Two of the three side windows of a glowing 60 mm ball handle belong to this rear shell, centred 120° either side of +X and about 41 mm wide; no seam may cross them. The front shell meets it at x = 0 with a 28 mm outer radius and two dowels, 5.2 mm across and 5 mm long, at y = ±16.5, z = 15.2 mm from the ball's centre. Rubber 2 mm thick covers all but the windows. Toward the hub, a neck's ledge with a 22 mm throat grips the ball between z = −28.2 and −25.6; two notches in it, 2.9 mm wide and on the y axis, take keys that stop the ball from turning. Four 1.2 mm wires run side by side from the lamp board into the neck, and must be gripped on the way. The shell shares a 25.4 mm lamp board at z = −22.2, an electrode ring at z = 10.4 and an end window's 32.4 mm flange at z = 19.6 to 21. It must survive 450 N across the ball when the toy is dropped. Yearly need: 300,000.

A 41 mm window centred at 120° reaches about 13° past the joint at 90°. So both windows run on beyond it as laps, up to 7.2 mm long, which lie over the front shell. At the joint they are 1.9 mm thick with 0.1 mm of play. Their inside runs straight along the mould's pull while the front shell curves away, so the longest thins to about 1 mm at its tip, with about 1 mm of play; a blow can bend the tip that far before the front shell backs it. The seam then passes underneath, out of sight.

Opal PC spreads the light and takes the blow. The wall is 2.4 mm, and pockets behind the raised windows keep them from becoming thick lumps. The windows face aslant of the mould's pull, so their top edges are tapered by up to 25° to come free sideways.

Two sockets leave 0.08 mm round the dowels for glue, with a chamfer to lead them in. Half the stem, its flange and its keys grip the neck's ledge, and matching half ledges hold board, electrode and end window. One window has a dimple 0.25 mm deep. On the joint, square to the mould's pull, it would lock the shell in both mould halves by that 0.25 mm. So it lies 20° behind the joint, at 110° from +X, where it comes free with over 6° of draft.

The model, in FreeCAD:

```python
"""Ball back. Its two windows reach past the parting and lap over the front half, so no seam crosses them."""

import FreeCAD as App
import Part
from FreeCAD import Vector
from math import cos, radians, sin, sqrt, tan

BALL_R = 30
DRAFT = 0.6  # degrees, on walls, ribs and pins
SLOPE = 2  # degrees, on round flanges and ledges that lie along the pull
FIT = 0.15  # play a side between mouldings
PILOT_FIT = 0.1  # the same, where one locates the other
FAR = 60  # beyond every wall
WEB, BALL_WALL = 2, 2.4
CORE_R = BALL_R - WEB
BALL_IN = CORE_R - BALL_WALL
BALL_BASE, BASE_R = -25.6, 14  # a hard shoulder that stands on the neck; the rubber ends beside it, in the neck's cup
STEM_R, STEM_FLANGE_R, STEM_FLANGE, STEM_END = 11, 13.4, 2.4, -30.6
STEM_KEY_R, STEM_KEY = 13, 3  # two keys on the parting
WINDOW = [(0, 10), (9, 9.6), (16.3, 7.4), (19.8, 3), (20.4, -2), (19.2, -9), (16.5, -16), (13, -21.2), (10, -24.4), (6, -27.4), (0, -28.6)]  # half a side window: across, along the arm
WINDOW_TAPER, WINDOW_TOP_TAPER = 3, 25  # degrees; the top edges of the back windows must leave the mould sideways
POCKET_TOP, POCKET_BOTTOM, POCKET_IN, POCKET_CORNER = 7.6, -19, 11, 7  # windows are cored to an even wall
DIMPLE_R, DIMPLE_DEPTH, DIMPLE_RISE, DIMPLE_TURN = 2.2, 0.25, 9, 20  # in one side window; the rise is in degrees, and so is the turn from the parting, which frees it from the mould
END_R = 14.7
END_FLANGE_R, END_FLANGE_Z, END_FLANGE = 16.2, 19.6, 1.4
DOWEL_Y = 16.5
DOWEL_Z = 15.2
DOWEL_R = 2.6
DOWEL_LEAD = 0.4
GLUE_GAP = 0.08
LEDGE = 1.4
STRIP_BEND = 0.5
ELECTRODE_LEDGE_R = 21.7
EAR_W = 5
LEG_W = 12
LEG_R = 24.55
LEG_BEND = 68
LEG_FLAT = 1
ELECTRODE_Z = STRIP_BEND + (LEG_R - STRIP_BEND) * cos(radians(LEG_BEND)) + LEG_FLAT * sin(radians(LEG_BEND))
LAMP_T = 1
LAMP_Z = -22.2
LAMP_LEDGE_R = 11.7
ARM_WAYS = 4
WIRE_PITCH = 1.25
WIRE_GRIP = 1

ORIGIN, X, Y, Z = Vector(0, 0, 0), Vector(1, 0, 0), Vector(0, 1, 0), Vector(0, 0, 1)


def slope(run, angle=SLOPE):
    return abs(run) * tan(radians(angle))


def height(sphere_r, r):
    return sqrt(sphere_r**2 - r**2)


DOWELS = [App.Placement(Vector(0, side * DOWEL_Y, DOWEL_Z), App.Rotation(Y, 90)).toMatrix() for side in (1, -1)]


def turned(*profile):
    """A profile of (radius, z) points, revolved about Z."""
    points = [Vector(r, 0, z) for r, z in profile]
    return Part.Face(Part.makePolygon(points + points[:1])).revolve(ORIGIN, Z, 360)


def pin(r, z0, z1, draft=DRAFT):
    """A round boss or core pin: radius r at z0, growing by the draft toward z1."""
    return turned((0, z0), (r, z0), (r + slope(z1 - z0, draft), z1), (0, z1))


def rib(length, width, z0, z1, draft=DRAFT):
    """A rib or slot: length x width at z0, growing by the draft toward z1."""
    sections = []
    for z, more in ((z0, 0), (z1, 2 * slope(z1 - z0, draft))):
        x, y = (length + more) / 2, (width + more) / 2
        sections.append(Part.makePolygon([Vector(-x, -y, z), Vector(x, -y, z), Vector(x, y, z), Vector(-x, y, z), Vector(-x, -y, z)]))
    return Part.makeLoft(sections, True, True)


def band(edge, root, z0, z1):
    """A round flange or ledge: z0 to z1 at its free edge, and thicker toward its root."""
    more = slope(root - edge)
    return turned((edge, z0), (root, z0 - more), (root, z1 + more), (edge, z1))


def window_outline(depth):
    """The front window's outline in the plane x = depth; on the ball's skin it passes through WINDOW."""
    half, top = [], WINDOW[0][1]
    for across, along in WINDOW:
        below_skin = sqrt(BALL_R**2 - across**2 - along**2) - depth
        taper = WINDOW_TAPER + (WINDOW_TOP_TAPER - WINDOW_TAPER) * min(max(1.4 * along / top, 0), 1)
        outward = Vector(0, across, along - (top + WINDOW[-1][1]) / 2).normalize()
        way = Z if along > 0 else outward
        half.append(Vector(depth, across, along) + way * (below_skin * tan(radians(taper))))
    outline = Part.BSplineCurve()
    outline.interpolate(Points=half[::-1] + [Vector(p.x, -p.y, p.z) for p in half[1:-1]], PeriodicFlag=True)
    return Part.Wire([outline.toShape()])


def window_prism():
    return Part.makeLoft([window_outline(depth) for depth in (BALL_R / 4, BALL_R + 1)], True, True)


def under_base():
    """All that lies below the ball's shoulder, which is a flat cone for draft."""
    rim = height(BALL_R, BALL_BASE)
    return turned((0, BALL_BASE - slope(rim)), (2 * rim, BALL_BASE + slope(rim)), (2 * rim, -FAR), (0, -FAR))


def ball_body(windows):
    """The ball under its rubber as one solid, with its keyed stem and the raised windows at these bearings."""
    prism = window_prism()
    raised = [prism.rotated(ORIGIN, Z, bearing) for bearing in windows]
    body = raised[0].fuse(raised[1:])
    body = body.common(Part.makeSphere(BALL_R).rotated(ORIGIN, Z, windows[0] + 60))
    body = body.fuse(Part.makeSphere(CORE_R).rotated(ORIGIN, Z, windows[0] + 60))
    body = body.fuse(pin(BASE_R, -BALL_R, 0, 0))
    body = body.cut(under_base())
    body = body.fuse(pin(STEM_R, STEM_END + 1, 0, 0))
    body = body.fuse(band(STEM_FLANGE_R, 0, STEM_END, STEM_END + STEM_FLANGE))
    keys = Part.makeBox(STEM_KEY, 2 * STEM_KEY_R, BALL_BASE - STEM_END, Vector(-STEM_KEY / 2, -STEM_KEY_R, STEM_END + 1))
    return body.fuse(keys)


def ball_room(boss):
    """The ball's inside, less the dowels' bosses and the ledges for lamp board, electrode and end window; the stem's floor pinches the wires."""
    lamp_top, bore, ledge_top = LAMP_Z + LAMP_T + 2 * PILOT_FIT, STEM_R - BALL_WALL, ELECTRODE_Z - 0.05
    # under the electrode's ears; its legs pass between
    ledge = band(ELECTRODE_LEDGE_R, BALL_R, ledge_top - LEDGE, ledge_top)
    for y in (EAR_W, -EAR_W - 2 * BALL_R):
        ledge = ledge.cut(Part.makeBox(2 * BALL_R, 2 * BALL_R, FAR, Vector(0, y, -FAR / 2)))
    ledge = ledge.cut(rib(FAR, 2 * LEG_W, 0, FAR, -DRAFT).rotated(ORIGIN, Y, -90))

    room = Part.makeSphere(BALL_IN).rotated(ORIGIN, Z, 90)
    room = room.cut(band(LAMP_LEDGE_R, BALL_R, lamp_top, lamp_top + LEDGE))
    room = room.cut(ledge)
    room = room.cut(band(END_R - 0.3, BALL_R, END_FLANGE_Z - 0.2 - LEDGE, END_FLANGE_Z - 0.2))
    for dowel in DOWELS:
        room = room.cut(boss.transformed(dowel))
    room = room.fuse(band(END_FLANGE_R + FIT, 0, END_FLANGE_Z - PILOT_FIT, END_FLANGE_Z + END_FLANGE + PILOT_FIT))
    room = room.fuse(pin(END_R + FIT, END_FLANGE_Z, BALL_R + 1, 0))
    room = room.fuse(band(bore, 0, STEM_END + STEM_FLANGE, LAMP_Z))
    return room.fuse(rib(WIRE_GRIP, ARM_WAYS * WIRE_PITCH + FIT, STEM_END - 1, LAMP_Z, 0))


def dowel_cores(r, start, way):
    """The holes in the dowels' bosses; they end just inside the ball's wall."""
    core = pin(r, start, way * FAR / 2, -DRAFT)
    return [core.transformed(dowel).common(Part.makeSphere(BALL_IN + 0.6)) for dowel in DOWELS]


def pocket_outline(x, less):
    """A pocket's rounded outline in the plane x, smaller by less all round."""
    r = POCKET_CORNER - less
    left, right = POCKET_IN + POCKET_CORNER, POCKET_IN + BALL_R - POCKET_CORNER
    low, high = POCKET_BOTTOM + POCKET_CORNER, POCKET_TOP - POCKET_CORNER
    corners = []
    for start, y, z in ((0, right, high), (90, left, high), (180, left, low), (270, right, low)):
        corners.append([Vector(x, y + r * cos(radians(start + a)), z + r * sin(radians(start + a))) for a in (0, 45, 90)])
    edges = []
    for corner, following in zip(corners, corners[1:] + corners[:1]):
        edges.append(Part.Arc(*corner).toShape())
        edges.append(Part.LineSegment(corner[2], following[0]).toShape())
    return Part.Wire(edges)


dimple_round = (DIMPLE_R**2 + DIMPLE_DEPTH**2) / (2 * DIMPLE_DEPTH)

front_room = pin(CORE_R + PILOT_FIT, 0, FAR / 2).rotated(ORIGIN, Y, 90)
front_room = front_room.fuse(Part.makeBox(FAR, FAR, FAR, Vector(0, -FAR / 2, BALL_BASE + 1.5 - FAR))).removeSplitter()

pocket = Part.makeLoft([pocket_outline(0, 0), pocket_outline(-BALL_R, slope(BALL_R))], True, True)
pockets = [side.common(Part.makeSphere(BALL_R - BALL_WALL)) for side in (pocket, pocket.mirror(ORIGIN, Y))]

ball = ball_body([120, 240])
ball = ball.cut(front_room)
ball = ball.cut(ball_room(pin(DOWEL_R + 1.3, 0, -FAR / 2)))
for side in pockets:
    ball = ball.cut(side)
for core in dowel_cores(DOWEL_R + GLUE_GAP, 0, -1):
    ball = ball.cut(core)
for dowel in DOWELS:
    ball = ball.cut(pin(DOWEL_R + DOWEL_LEAD, 0, -1, -30).transformed(dowel))
dimple = Part.makeSphere(dimple_round)
dimple.translate(Vector(0, BALL_R + dimple_round - DIMPLE_DEPTH - DIMPLE_R**2 / (2 * BALL_R), 0))
ball = ball.cut(dimple.rotated(ORIGIN, X, DIMPLE_RISE).rotated(ORIGIN, Z, DIMPLE_TURN))

result = ball.removeSplitter()
Part.show(result)
```
